Inside a drone's pod, a left and a right wing spar meet a spar that stands across them. The wing spars must come out for transport with a hex key; the upright one stays for good. 200 junctions a year.

Datum: top of the plywood tray, on the upright spar's axis; x along the wing, y up, z along the pod.
- Upright spar: 12 mm carbon tube through the whole junction.
- Wing spars: 10 mm carbon tubes with a 0.5 mm wall, in the plane z = 0. They end 9 mm from the middle at y = 8, and rise outward at 3 degrees to y = 10.1 at x = ±48.
- Tray, 2 mm thick: 3.4 mm holes at (±26, 12) and 4 mm holes at (±42, 10).
- Room: 50 mm to each side, 41 mm up; a circuit board's edge lies at z = -13.
- A hard landing pulls 350 N on one wing spar.

Three tubes at odd angles, one of them crossing the others, make a shape that prints easily and moulds badly, so I use PA12 powder.

Each wing spar enters a 15 mm barrel to nearly four diameters. The bore is drilled to 10.1 mm, because a printed hole isn't close enough to clamp well. A 3 mm slit opens the barrel on the side away from the board. One M3 screw through its ears draws it tight, into a threaded insert below, and the tray's 4 mm holes clear the screw's tip. I estimate the grip at 450 N against the 350 N pull. It has to be tested, and so has the tube's 0.5 mm wall under the clamp.

The upright spar is bonded in a 17 mm post, 38 mm high, with a 12.4 mm bore. Gussets brace post to barrels. A foot 94 mm long spreads the load on the tray, and two lugs with inserts take screws from below.

The part in build123d (millimetres):

```python
"""Spar junction. Clamps two wing spars, at the dihedral, and ties them to the upright fin spar; z = 0 is the spars' plane, and y = 0 lies 14 mm above the tray's top"""

from build123d import *

ROOT = 161  # the wing spars' slope turns about this x, at y = 0
DIHEDRAL = 3
PRINT_BOND = 0.4
INSERT_D, INSERT_L = 4, 5
SPAR_D = 10
SPAR_Y = 2
SPAR_START = 9
SPAR_END_PLAY = 1
LEDGE = -16
TRAY_T = 2
TRAY_TOP = LEDGE + TRAY_T
FIN_SPAR_D = 12
JUNCTION_X, JUNCTION_D, JUNCTION_POST_D, JUNCTION_TOP, JUNCTION_LUG = 48, 15, 17, 24, (26, 12)
CLAMP_AT, CLAMP_TOP, CLAMP_SLIT, CLAMP_L, EAR_W = (42, 10), 2.5, 3, 28, 9  # each socket is slit, and a screw draws it tight on its spar; the slit stays open
CLAMP_BORE, CLAMP_DEEP, CLAMP_RELIEF = SPAR_D + 0.1, JUNCTION_X - SPAR_START + SPAR_END_PLAY, 4  # drilled to size; a relief at the floor takes the drill's point
UP = (Align.CENTER, Align.CENTER, Align.MIN)


def plan(y):
    """A sketch plane along the wing at y, drawn in (x, z); it extrudes down, toward the tray."""
    return Plane.XZ.offset(-y)


def both(points):
    """Points with their mirror images across the middle."""
    return [(side * x, v) for x, v in points for side in (1, -1)]


def closed(half):
    """An outline from its right half."""
    return [*half, *((-x, z) for x, z in reversed(half))]


def panel_place(side):
    """From a wing lying flat to its slope, turned about x = ROOT on its own side."""
    return Pos(side * ROOT, 0, 0) * Rot(0, 0, side * DIHEDRAL) * Pos(-side * ROOT, 0, 0)


def lead_in(plane, d, size=0.6):
    """A chamfer at the mouth of a bore that runs along the plane's normal."""
    return Solid.make_cone(d / 2 + size + 0.1, d / 2 - 0.1, size + 0.2, plane.offset(-0.1))


def junction_sockets():
    """At the mouths of a junction's two sockets, facing in."""
    return [Plane(panel_place(side) * Plane((side * JUNCTION_X, SPAR_Y, 0), z_dir=(-side, 0, 0)).location) for side in (1, -1)]


(lug_x, lug_z), (ear_x, ear_z) = JUNCTION_LUG, CLAMP_AT
sockets = junction_sockets()
with BuildPart() as junction:
    with BuildSketch(plan(JUNCTION_TOP)):
        Circle(JUNCTION_POST_D / 2)
    extrude(amount=JUNCTION_TOP - TRAY_TOP)
    with BuildSketch(*sockets):
        Circle(JUNCTION_D / 2)
    extrude(amount=JUNCTION_X - 4)
    with BuildSketch(plan(TRAY_TOP + 7)):  # foot and lugs
        Rectangle(2 * JUNCTION_X - 2, 8)
        with Locations(*both([(lug_x, lug_z / 2)])):
            SlotCenterToCenter(lug_z, EAR_W, rotation=90)
    extrude(amount=7)
    with BuildSketch(plan(CLAMP_TOP)):  # ears of the clamps
        with Locations(*both([(ear_x, ear_z / 2 + 1)])):
            SlotCenterToCenter(ear_z - 2, EAR_W, rotation=90)
    extrude(amount=CLAMP_TOP - TRAY_TOP)
    with BuildSketch():  # gussets
        Polygon(*closed([(28, 0), (6, 20)]), align=None)
    extrude(amount=1.5, both=True)
    with BuildSketch(*sockets):
        Circle(CLAMP_BORE / 2)
    extrude(amount=CLAMP_DEEP, mode=Mode.SUBTRACT)
    with BuildSketch(*[mouth.offset(CLAMP_DEEP) for mouth in sockets]):
        Circle((SPAR_D + PRINT_BOND) / 2)
    extrude(amount=-CLAMP_RELIEF, mode=Mode.SUBTRACT)
    with Locations(*[panel_place(side) * Pos(side * JUNCTION_X, SPAR_Y, 0) for side in (1, -1)]):
        Box(2 * CLAMP_L, CLAMP_SLIT, ear_z + EAR_W, align=UP, mode=Mode.SUBTRACT)
    with Locations(plan(TRAY_TOP)):
        Hole((FIN_SPAR_D + PRINT_BOND) / 2)
        with Locations(*both([JUNCTION_LUG])):
            Hole(INSERT_D / 2)
        with Locations(*both([CLAMP_AT])):
            CounterBoreHole(1.7, INSERT_D / 2, INSERT_L + 0.5)
    add([lead_in(plane, CLAMP_BORE, 1) for plane in sockets], mode=Mode.SUBTRACT)
    add([lead_in(Plane((0, y, 0), z_dir=(0, way, 0)), FIN_SPAR_D + PRINT_BOND) for y, way in ((TRAY_TOP, 1), (JUNCTION_TOP, -1))], mode=Mode.SUBTRACT)

result = junction.part
```
